- Turns a rover's wrist up and down: a belt pulley drives one end, and an angle encoder reads the other.
- Datum: middle of the wrist, along the axis; the pulley side is positive.
- Bearings: two, 15 mm bore, from 20.9 to 25.9 mm on either side. Their inner rings are 17.9 mm outside.
- Wrist: bore 15.3 mm between the bearings, held to the shaft by an M6 bolt across it at 0.
- Pulley: from +38 to +60, with a 12.1 mm square bore, kept on by an M5 screw and washer.
- Encoder: reads a magnet, 6 × 3 mm, whose face is at −31.
- The shaft goes in from the pulley side, through both bearings.
- Loads: 20 N m peak; 630 N belt pull at +49.
- One a year.

Because a magnet sits in its end, the shaft mustn't be magnetic. 303 stainless is hardly so, and it turns well.

Both journals are one 14.98 mm diameter, turned in one chucking, so the shaft slides through both bearings. A 17.5 mm collar stops it at +25.9; that is just under the inner ring's 17.9 mm, so it touches nothing that stands still. The collar runs on to the pulley at +38.

The pulley's end is milled to a 12 mm square. At 20 N m its torsional stress is about 56 MPa, roughly half of what 303 bears in shear. An M5 thread in the end keeps the pulley on.

The 6.1 mm cross hole is countersunk on one side, so the bolt finds it and turns the shaft into line. A pocket 3 mm deep takes the magnet.

The model, in CadQuery:

```python
"""Wrist shaft."""

import cadquery as cq

PITCH = {3: 0.5, 4: 0.7, 5: 0.8, 6: 1.0, 8: 1.25, 10: 1.5}
EDGE = 0.5
SLIP = 0.02
CENTRE = [(0, 0)]
PULLEY_X = 38
PULLEY_W = 22
WRIST_SQUARE = 12
WRIST_SHAFT_OUT = [(15 - SLIP, -31, 25.9), (17.5, 25.9, PULLEY_X), (15, PULLEY_X, PULLEY_X + PULLEY_W)]  # its collar stops on the near bearing
WRIST_SHAFT_IN, CROSS_HOLE, CROSS_SINK = [(6.1, -31, -28)], 6.1, 9
END_TAP = 13  # M5 in the end of a shaft


def tapped(body, plane, points, d, depth):
    """Blind threads, with the core drilled three pitches deeper."""
    body = body.copyWorkplane(plane).pushPoints(points).hole(d, depth)
    return body.copyWorkplane(plane).pushPoints(points).hole(d - PITCH[d], depth + 3 * PITCH[d])


def square_end(body, across, z0, z1):
    """Cuts a shaft's end to its driving square."""
    waste = (
        cq.Workplane("XY", origin=(0, 0, z0))
        .rect(3 * across, 3 * across)
        .rect(across, across)
        .extrude(z1 - z0)
    )
    return body.cut(waste)


(d, bottom, shoulder), (collar, _, _), (end, _, top) = WRIST_SHAFT_OUT
bore, _, bore_top = WRIST_SHAFT_IN[0]

# Half the section of the turned piece, with every edge that stands out chamfered
part = (
    cq.Workplane("XZ")
    .polyline([
        (d / 2 - EDGE, bottom),
        (d / 2, bottom + EDGE),
        (d / 2, shoulder),
        (collar / 2 - EDGE, shoulder),
        (collar / 2, shoulder + EDGE),
        (collar / 2, PULLEY_X - EDGE),
        (collar / 2 - EDGE, PULLEY_X),
        (end / 2, PULLEY_X),
        (end / 2, top - EDGE),
        (end / 2 - EDGE, top),
        (0, top),
        (0, bore_top),
        (bore / 2, bore_top),
        (bore / 2, bottom + EDGE),
        (bore / 2 + EDGE, bottom),
    ])
    .close()
    .revolve(360, (0, 0, 0), (0, 1, 0))
)
part = square_end(part, WRIST_SQUARE, PULLEY_X, top)
part = tapped(part, cq.Workplane("XY", origin=(0, 0, top)), CENTRE, 5, END_TAP)
part = (
    part.copyWorkplane(cq.Workplane("YZ", origin=(d / 2, 0, 0)))
    .pushPoints(CENTRE)
    .cskHole(CROSS_HOLE, CROSS_SINK, 90)  # the bolt finds it, and turns the shaft home
)

result = part
```
